When the coils of an exciter's field are wound straight onto their core, the 0.9 mm wire must not run over the sharp edges of the end laminations, but turn on a radius of about 3 mm. The core is a ring of 142 mm outside and 124 mm inside radius, with eight poles 36 mm wide that reach inward to the backs of their shoes at 102 mm; at one end the housing's shoulder begins at 137 mm. A protection is needed for each end of the core, for up to 67 V, class H heat and impregnating resin, which makes two in a generator and 600 a year.

The wire needs something to turn on at both ends of all eight poles. One flat piece for each end is to do this, cut by laser from 3 mm aramid board, which stands class H heat and takes up the resin.

Eight tongues lie on the ends of the poles. They are 36.6 mm wide, 0.3 mm more than the pole on each side, and 3 mm thick. The 0.3 mm is the epoxy coat on the pole's flanks, so the tongue ends flush with it and doesn't stand into the coil. The long upper edges are rounded to 3 mm after the laser cut. The wire turns on this radius and leaves it along the coated flank, 0.3 mm clear of the steel edge; under winding tension this is to be tested. On a square-edged tongue 3 mm narrower than the pole on each side, taut wire would run straight from the tongue's upper edge to the steel edge, 3 mm further out and 3 mm lower, and bend by 45° on each. The thickness comes from the 3 mm radius, as 67 V would need far less.

The tongues reach inward to 102 mm, level with the backs of the shoes. A rim 5 mm wide joins them, so all eight are placed at once. It lies on the yoke from 124 to 129 mm, 8 mm clear of the housing's shoulder. Nothing in its shape centres the piece, so its tongues are lined up with the coated flanks before winding starts. The rounded edges face away from the core at both ends, so one of the two pieces is turned over. The coils' own turns hold the piece down until the resin sets.

The part in build123d (millimetres):

```python
"""End insulator."""

from functools import cache
from build123d import *

EXCITER_OD = 284
EXCITER_POLES = 8
EXCITER_POLE_W = 36
EXCITER_YOKE = 18
EXCITER_COIL_RS = (102, 120)
END_INSULATOR_T = 3
END_INSULATOR_RIM = 5
CORE_COAT = 0.3  # the epoxy on the poles' flanks
CUT = Mode.SUBTRACT


@cache
def make_end_insulator():
    """The exciter's coils turn over it, clear of the edges of the laminations."""
    root = EXCITER_OD / 2 - EXCITER_YOKE
    with BuildPart() as tongue:  # the upper half of a slot's section: its long edges are rounded after the laser cut
        with BuildSketch(Plane.YZ.offset(EXCITER_COIL_RS[0])):
            SlotOverall(EXCITER_POLE_W + 2 * CORE_COAT, 2 * END_INSULATOR_T)
        extrude(amount=root - EXCITER_COIL_RS[0] + 1)
        split(bisect_by=Plane.XY)
    with BuildPart() as insulator:
        with BuildSketch():
            Circle(root + END_INSULATOR_RIM)
            Circle(root, mode=CUT)
        extrude(amount=END_INSULATOR_T)
        with PolarLocations(0, EXCITER_POLES):
            add(tongue.part)
    return insulator.part


result = make_end_insulator()
```
